- Covers one end of a lamp oven's ceiling, throws heat down and lets cooling air through.
- Datum: oven centre, x lengthwise, y across.
- Lamps hang at x = 1206, 1474 and 1742, y = 0, ±280 and ±560 mm. At each, a collar with an M18 thread, a hexagon shoulder 25.4 mm across flats and between them a neck 16.6 mm in diameter and 2 mm long clamps this part up against a 63.5 mm wide bearer that runs along the row.
- An M18 sensor at x = 1608, y = 140 is carried by this part, between its hexagon head below and a nut above.
- The next ceiling piece, of the same sheet, runs from x = 0.5 to 1071.5. The oven frame stands at x = 1976.5 and y = ±826.5. A 0.91 mm lining on the inside of its end reaches up past this part.
- It warms by about 110 K. Laser table: 1500 mm wide.
- 12 a year.

Polished aluminium reflects infrared well, and 0.91 mm sheet is enough because fifteen collars hold it up. It is one flat laser-cut piece of 895 x 1641 mm, which fits the table.

Growth decides the clearances. From the middle collar to a corner one is √(268² + 560²) = 621 mm, so 621 x 0.000023 x 110 = 1.6 mm. The collar holes are therefore 21 mm, 2.2 mm clear of the collar's neck all round, and the hexagon still covers them. The edges stay 4.1 mm from the end lining and 6 mm from the sides. The gap to the next piece needs more than 1 mm: half of each sheet grows toward it, (895 + 1071) / 2 x 0.000023 x 110 = 2.5 mm, and sheets that butt would buckle at full heat. This part's inner edge is therefore at x = 1076.5, for a gap of 5 mm, which also allows for a sheet that grows from its far collars. That joint still needs a trial. The sensor moves with the sheet, so its hole is a close 18.5 mm.

Twelve slots of 180 x 16 mm pass the cooling air. They lie at y = ±420 and ±700, between and outside the bearers, which would otherwise block them.

The model, in build123d:

```python
"""Outer reflector."""

from build123d import *

FOIL = 0.91
HOOD_X = 2040
HOOD_Y = 890
TUBE = 63.5
INNER_X = HOOD_X - TUBE
INNER_Y = HOOD_Y - TUBE
LAMP_PITCH = 268
ROW_PITCH = 280
LAMP_X, LAMP_Y = [LAMP_PITCH * (k - 6.5) for k in range(14)], [ROW_PITCH * k for k in range(-2, 3)]
COLLAR_THREAD = 18
LIMIT_SENSOR_X = 6 * LAMP_PITCH
PYROMETER_Y = ROW_PITCH / 2
Z = Vector(0, 0, 1)
STANDING = (Align.CENTER, Align.CENTER, Align.MIN)


def grid(xs, ys, zs=(0,)):
    return [(x, y, z) for x in xs for y in ys for z in zs]


def both(value):
    return (-value, value)


def rod(d, length, way, points=((0, 0, 0),), mode=Mode.ADD):
    """Round bars that start at the points."""
    with Locations(*[Plane(p, z_dir=way).location for p in points]):
        Cylinder(d / 2, length, align=STANDING, mode=mode)


def drill(d, depth, way, points=((0, 0, 0),)):
    rod(d, depth, way, points, Mode.SUBTRACT)


def sheet(corners, thickness, plane=Plane.XY):
    with BuildSketch(plane, mode=Mode.PRIVATE) as outline:
        Polygon(*corners, align=None)
    extrude(outline.sketch, amount=thickness, dir=plane.z_dir)


def cut_out(width, height, points=((0, 0),), radius=0, plane=Plane.XY, depth=60):
    with BuildSketch(plane, mode=Mode.PRIVATE) as openings:
        with Locations(*points):
            RectangleRounded(width, height, radius) if radius else Rectangle(width, height)
    extrude(openings.sketch, amount=depth, dir=plane.z_dir, mode=Mode.SUBTRACT)


def reflector(first, last):
    """A ceiling sheet from x = first to last, with holes for the lamp collars and slots for the cooling air."""
    columns, half = [x for x in LAMP_X if first < x < last], INNER_Y - 6
    sheet([(first, -half), (last, -half), (last, half), (first, half)], FOIL)
    drill(COLLAR_THREAD + 3, FOIL, Z, grid(columns, LAMP_Y))
    cut_out(180, 16, grid(columns, [*both(1.5 * ROW_PITCH), *both(2.5 * ROW_PITCH)]), 4)


with BuildPart() as ceiling:
    reflector(4 * LAMP_PITCH + 4.5, INNER_X - 5)  # 5 from the next sheet, as both grow into the gap
    drill(COLLAR_THREAD + 0.5, FOIL, Z, [(LIMIT_SENSOR_X, PYROMETER_Y)])

result = ceiling.part
```
